Two of these beams stand back to back across the middle of a fume extractor's base and carry the deck between two filter stacks. 600 a year.

Datum: x 0 on their shared plane, y 0 at mid-width, z 0 under the floor, mm.
- Deck: underside z 354.79; 4.1 holes x 32, y 0, ±220. Side skirts hang to z 286; a rivet's tail reaches in to y ±363.5 at x 0, z 296.
- Sides: inner faces y ±368.79; 4.1 holes x 7, z 65.5, 122, 274.5.
- Bulkhead flange, z 87 to 111: 4.1 holes z 98.5, y ±90, ±270.
- Guide tongues, 30 wide at y ±275, ±335, hang through the deck to z 271; M5 bolts z 287, 327.
- Floor rim: top at z 28.

Above the bulkhead, 600 m³/h must cross to the blowers; below it, exhaust air crosses. The stack's end rib presses down at x 19 with 1.5 kN.

The beam has to hold up the deck and yet let air through above and below the bulkhead. I make it from 1.21 mm DC01, laser cut, bent and powder coated.

The top flange is 40 mm wide, so the stack's rib at x 19 bears over it. It is 514 mm long and stops 3 mm short of the guide tongues. Between each pair of tongues a 26 mm lug rises to the deck and carries it there too.

Three windows of 140 × 185 mm with 20 mm corners give 0.077 m². The air crosses at 0.167 / 0.077 = 2.2 m/s. Under the bulkhead's flange an arch 660 mm wide leaves the way open for the exhaust.

The 16 mm side flanges end at z 284, 2 mm below the deck's skirts. Above them the web narrows to 714 mm, which leaves 6.5 mm to the rivet tails.

The model, in OpenSCAD:

```openscad
// Centre beam. Its top flange carries the deck, and so does a lug between the tongues of each guide.
// The web is drawn flat: x here is the brief's y, y runs up from the brief's z 52, and z is the brief's x.
// DECK_Z and the other heights below count from the ground, 128 under the brief's z 0.

$fn = 96;

SHEET = 1.21;  // 18 gauge
BEND = 2 * SHEET;
RELIEF = 2;
CUT_R = 8;  // the corners of the arch
FLANGE = 24;
NARROW = 16;  // flanges behind rivets that stand near an edge
RIVET_HOLE = 4.1;
CLEAR = 5.5;  // M5
BASE_W = 740;
DECK_Z = 484;
SIDE_Y = BASE_W / 2;
IN_Y = SIDE_Y - SHEET;
DECK_UNDER = DECK_Z - SHEET;
DECK_SKIRT = 70;
POST_TOP = DECK_Z - DECK_SKIRT - 2;  // upright flanges end below the deck skirt
BEAM_RIVET_X = 7;
BEAM_RIVET_Z = [193.5, 250, 402.5];
BULKHEAD_RIVET_Z = 226.5;
CROSS_RIVET_Y = [-270, -90, 90, 270];
BULKHEAD_Z = 239;  // suction above, exhaust below
BEAM_Z = 180;
BEAM_TOP_W = 40;
BEAM_TOP_L = 514;
BEAM_TOP_RIVET_Y = [-220, 0, 220];
BEAM_WINDOW = [140, 185];
BEAM_WINDOW_R = 20;
BEAM_WINDOW_Z = 352;
BEAM_WINDOW_PITCH = 165;
BEAM_HEAD_L = 714;  // the head clears the middle rivets
BEAM_ARCH_L = 660;  // the exhaust passes under the arch
TONGUE_Y = [275, 335];
TONGUE_W = 30;
GUIDE_BOLT_Z = [415, 455];
SIGNS = [-1, 1];

height = DECK_UNDER - BEND - BEAM_Z;
post = POST_TOP - BEAM_Z;
lug_y = (TONGUE_Y[0] + TONGUE_Y[1]) / 2;
lug_w = TONGUE_Y[1] - TONGUE_Y[0] - TONGUE_W - 2 * RELIEF;
eps = 0.01;

module window(size, radius = CUT_R) {
    offset(r = radius)
        square([size[0] - 2 * radius, size[1] - 2 * radius], center = true);
}

// A bend from the sheet's edge at x = 0 toward +z, and a flat leg.
module fold(width, leg) {
    step = 360 / $fn;
    rotate([90, 0, 0])
        linear_extrude(width, center = true)
            polygon(concat(
                [[-eps, 0]],
                [for (a = [-90:step:0]) [BEND * cos(a), BEND + BEND * sin(a)]],
                [[BEND, BEND + leg], [SHEET, BEND + leg]],
                [for (a = [0:-step:-90]) [SHEET * cos(a), BEND + SHEET * sin(a)]],
                [[-eps, SHEET]]
            ));
}

module web() {
    difference() {
        union() {
            translate([-(IN_Y - BEND), 0])
                square([2 * (IN_Y - BEND), post]);
            translate([-BEAM_HEAD_L / 2, 0])
                square([BEAM_HEAD_L, height]);
            for (s = SIGNS)
                translate([s * lug_y, height])
                    square([lug_w, 2 * BEND], center = true);
        }
        window([BEAM_ARCH_L, 2 * (BULKHEAD_Z - FLANGE - BEAM_Z)]);
        for (i = [-1:1])
            translate([i * BEAM_WINDOW_PITCH, BEAM_WINDOW_Z - BEAM_Z])
                window(BEAM_WINDOW, BEAM_WINDOW_R);
        for (y = CROSS_RIVET_Y)
            translate([y, BULKHEAD_RIVET_Z - BEAM_Z])
                circle(d = RIVET_HOLE);
        for (s = SIGNS, y = TONGUE_Y, z = GUIDE_BOLT_Z)
            translate([s * y, z - BEAM_Z])
                circle(d = CLEAR);
    }
}

difference() {
    union() {
        linear_extrude(SHEET) web();
        // The flanges by which the beam meets both side panels.
        for (s = SIGNS)
            translate([s * (IN_Y - BEND), post / 2, 0])
                rotate([0, 0, 90 - 90 * s])
                    fold(post, NARROW - BEND);
        // The top flange, under the deck.
        translate([0, height, 0])
            rotate([0, 0, 90])
                fold(BEAM_TOP_L, BEAM_TOP_W - BEND);
    }
    for (s = SIGNS, z = BEAM_RIVET_Z)
        translate([s * SIDE_Y, z - BEAM_Z, BEAM_RIVET_X])
            rotate([0, 90, 0])
                cylinder(d = RIVET_HOLE, h = NARROW, center = true);
    for (y = BEAM_TOP_RIVET_Y)
        translate([y, DECK_Z - BEAM_Z, BEAM_TOP_W - NARROW / 2])
            rotate([90, 0, 0])
                cylinder(d = RIVET_HOLE, h = NARROW, center = true);
}
```
